Two of these go into each gantry, 400 a year, to hold a servo in line with a ball screw. Datum: the screw's axis, and y = 0 at the bearing housing's face.

- Housing: M4 threads, 9 deep, at x = ±30, heights ±11; 4 mm pins at x = ±30, height 0, standing out 5. A channel end lies flush beside it up to height -24.5 and must not be touched.
- Motor: 60 mm frame, pilot 50 × 3, four M5 on a 70 mm circle, shaft 14 × 30, 1.3 kg, 3.9 N·m peak.
- Coupling: 30 across, y = 4 to 34. The shaft fills its last 10 mm. The other clamp screw, at x = 10.5, y = 9, is tightened from above.
- On top, at height 30.5: a sheet hood, M3 at x = ±20.5, y = 6; a panel, M5 at x = ±24, y = 16 and 36.
- Right side: a plug's foot, M3 at y = 47, height 19.

One of the two stands in a pocket 68 wide with its floor at -31. Side walls are at x = ±40.5.

The shaft's tip must lie at y = 24 and the shaft is 30 mm long, so the motor face comes at y = 54. That sets the depth of the block. I mill it from 6061-T6 plate and anodise it black.

A 36 mm bore leaves 3 mm all round the coupling, and a 50 mm recess, 3.5 mm deep, centres the motor. A 7 mm hole from the top reaches the clamp screw. The four M4 screws are sunk 22 mm from the motor side, so 40 mm screws get 8 mm of thread in the housing.

The housing face is cut back 0.5 mm below height -23. The mount therefore seats on the housing alone and not on the channel's end. The block is 73 mm wide, but its lower corners slope in to 60 mm and its underside is at -30.5, so it fits the pocket.

Pin holes and pilot are cut from opposite faces. The small error between them is left to the coupling.

The part in OpenSCAD (millimetres):

```openscad
/*
Motor mount.

x and y are those of the brief, but z counts up from the module's base: the screw's axis lies at z = 35.
*/

$fn = 96;
eps = 0.01;

PITCH = [[3, 0.5], [5, 0.8]];
CLEARANCE = 4.5;  // M4
COUNTERBORE = 8;
DOWEL_LENGTH = 10;
DOWEL_FREE = 4.03;
LEAD_IN = 0.5;

crown = 65.5;
mount = 54;
housing_half = 36.5;
mount_screws = [[30, 24], [30, 46]];
mount_dowel = [30, 35];
mount_grip = 32;
mount_low = 4.5;
mount_relief = [0.5, 12];  // the mount seats on the housing alone, clear of the body's end: deep, top
axis = 35;
mount_bore = 36;
coupling = [30, 30, 10];  // across, long, hub
clamp_x = 10.5;
frame = 60;  // 60 mm servo face
pilot = [50, 3];
motor_circle = 70;
motor_screw = 5;
motor_turns = [45, 135, 225, 315];
shaft = [14, 30];

HOOD_SCREW_X = 20.5;
HOOD_SCREW_Y = 6;
JUNCTION_AT = [housing_half, 26, 54];
JUNCTION_SCREW = 21;
PANEL_SCREWS = [[24, 16], [24, 36]];

// From the mount's front face to the coupling. Each shaft ends with its hub, clear of the discs.
coupling_at = mount - shaft[1] + coupling[2] - coupling[1];

// Holes have their mouths at the origin and go down along -z.
module hole(d, depth) {
    translate([0, 0, -depth]) cylinder(d = d, h = depth + eps);
}

module tapped(d, depth) {
    pitch = lookup(d, PITCH);
    hole(d, depth);
    hole(d - pitch, depth + 2 * pitch);
}

// Clearance hole, counterbored to leave the grip under the head.
module cleared(depth, grip) {
    hole(CLEARANCE, depth + eps);
    hole(COUNTERBORE, depth - grip);
}

// Reamed, with a lead-in where the pin enters.
module dowelled(d) {
    depth = DOWEL_LENGTH / 2 + 0.5;
    countersink = round(d) + 2 * LEAD_IN;
    deep = (countersink - d) / 2;
    hole(d, depth);
    hole(round(d) - 0.2, depth + 1);
    translate([0, 0, -deep])
        cylinder(r1 = d / 2, r2 = countersink / 2 + eps, h = deep + eps);
}

// One step of the bore, with its lead-in.
module bore(d, depth) {
    hole(d, depth);
    translate([0, 0, -LEAD_IN])
        cylinder(r1 = d / 2, r2 = d / 2 + LEAD_IN + eps, h = LEAD_IN + eps);
}

// The children and their mirror images across x = 0.
module both() {
    children();
    mirror([1, 0, 0]) children();
}

module mount_outline() {
    half = [
        [frame / 2, mount_low],
        [housing_half, 16],
        [housing_half, crown - 4],
        [housing_half - 4, crown]
    ];
    polygon(concat(half, [for (i = [3:-1:0]) [-half[i][0], half[i][1]]]));
}

module mount_holes() {
    both() {
        for (p = mount_screws)
            translate([p[0], mount, p[1]]) rotate([-90, 0, 0]) cleared(mount, mount_grip);
        translate([mount_dowel[0], 0, mount_dowel[1]]) rotate([90, 0, 0]) dowelled(DOWEL_FREE);
    }

    // motor
    for (a = motor_turns)
        translate([motor_circle / 2 * cos(a), mount, axis + motor_circle / 2 * sin(a)])
            rotate([-90, 0, 0]) tapped(motor_screw, 10);

    // hood
    both() translate([HOOD_SCREW_X, HOOD_SCREW_Y, crown]) tapped(3, 7.5);

    // clamp access
    translate([clamp_x, coupling_at + coupling[2] / 2, crown]) hole(7, crown - axis - 10);

    // panel
    both() for (p = PANEL_SCREWS) translate([p[0], p[1], crown]) tapped(5, 9.5);

    // junction
    translate(JUNCTION_AT + [0, JUNCTION_SCREW, 0]) rotate([0, 90, 0]) tapped(3, 5);
}

module motor_mount() {
    pilot_depth = pilot[1] + 0.5;
    difference() {
        translate([0, mount, 0]) rotate([90, 0, 0]) linear_extrude(mount) mount_outline();

        translate([-housing_half - 1, -eps, 0])
            cube([2 * housing_half + 2, mount_relief[0] + eps, mount_relief[1]]);

        translate([0, mount, axis]) rotate([-90, 0, 0]) {
            bore(pilot[0], pilot_depth);
            translate([0, 0, -pilot_depth]) bore(mount_bore, mount - pilot_depth + eps);
        }

        mount_holes();
    }
}

motor_mount();
```
